To let a powered wheelchair be pushed by hand, a lever outside must shift a gear inside the gearbox 13 mm sideways against a spring of up to 43 N, and leave it there. Design the shaft between them. Its datum is the outer face of the gearbox's 9 mm rear wall, which has a 24 mm bore. Inside, the gear's rim begins 13 mm from the datum, and its near face lies 3.7 mm to one side of the shaft's axis. Outside, a 5 mm keeper plate covers the lower part of the bore, with a round notch of 14.6 mm diameter under the shaft; its upper edges, which slope down at 15° to either side, serve as end stops. A plastic eye of 14.3 mm bore stands at 106 to 112 mm, and a 3 mm hand lever with a 10.1 mm hole, 8.1 mm across flats, sits at 126 mm. Grease must stay in and wash water out. Ten a year.

An eccentric pin does the shifting, so the shaft needs a disc with a hole off centre. At 7 mm of throw the pin gives up to 14 mm, enough for the 13 mm asked plus a small gap to the gear when driving. The spring's 43 N then asks only 0.3 N m of the hand, and with the pin past dead centre it holds the cam thrown.

The disc is 23.95 mm in diameter, to turn in the 24 mm bore, with a groove for a 21 × 1.5 O-ring. It ends 0.2 mm inside the wall's face, and the step down to 14 mm lets the keeper plate hold it in. The pin's hole is reamed to 4.97 mm for a press fit on a 5 mm pin. A 3.97 mm cross hole just outside the wall takes the pin that meets the plate's slopes.

The 14 mm shaft runs through the eye to a 10 mm end with 8 mm flats and a clip groove. It is turned in one piece from stainless 303, since its outer end gets wet.

The model, in CadQuery:

```python
"""Cam shaft. z runs outward along its axis; the outer face of the gearbox's wall, the brief's datum, lies at z = 46."""

import cadquery as cq

CROSS_PIN_D = 4
BOX_REAR = 46
CAM_THROW = 7
CAM_BORE = 24
CAM_D = 14
CAM_FACE = 34
LEVER_Y = 172
LEVER_SEAT = 10
LEVER_FLATS = 8
CAM_END = LEVER_Y + 7
CAM_STOP_AT = BOX_REAR + CROSS_PIN_D / 2 + 0.2
CAM_PIN_IN = 7
BEVEL = 0.3
GROOVES = [(21.6, 41, 43), (7, LEVER_Y + 3.05, LEVER_Y + 4)]  # for a 21 x 1.5 O-ring and a DIN 6799 clip


def cylinder(d, start, end, x=0):
    return cq.Workplane("XY", origin=(x, 0, start)).circle(d / 2).extrude(end - start)


head = cylinder(CAM_BORE - 0.05, CAM_FACE, BOX_REAR - 0.2).edges("%CIRCLE").chamfer(BEVEL)
stem = cylinder(CAM_D, BOX_REAR - 0.2, LEVER_Y).faces(">Z").edges().chamfer(BEVEL)
seat = cylinder(LEVER_SEAT, LEVER_Y, CAM_END).faces(">Z").edges().chamfer(BEVEL)
shaft = head.union(stem).union(seat)

for d, start, end in GROOVES:
    ring = cq.Workplane("XY", origin=(0, 0, start)).circle(CAM_BORE).circle(d / 2).extrude(end - start)
    shaft = shaft.cut(ring)

# press fits for ISO 2338 pins
shaft = shaft.cut(cylinder(4.97, CAM_FACE, CAM_FACE + CAM_PIN_IN, x=CAM_THROW))
shaft = shaft.cut(cylinder(4.8, CAM_FACE, CAM_FACE + CAM_PIN_IN + 0.5, x=CAM_THROW))
cross_hole = (
    cq.Workplane("YZ", origin=(0, 0, CAM_STOP_AT))
    .circle((CROSS_PIN_D - 0.03) / 2)
    .extrude(CAM_D, both=True)
)
shaft = shaft.cut(cross_hole)

flats = (
    cq.Workplane("XY", origin=(0, 0, LEVER_Y))
    .pushPoints([(side * (LEVER_FLATS + CAM_D) / 2, 0) for side in (-1, 1)])
    .rect(CAM_D, 2 * CAM_D)
    .extrude(CAM_END - LEVER_Y)
)

result = shaft.cut(flats)
```
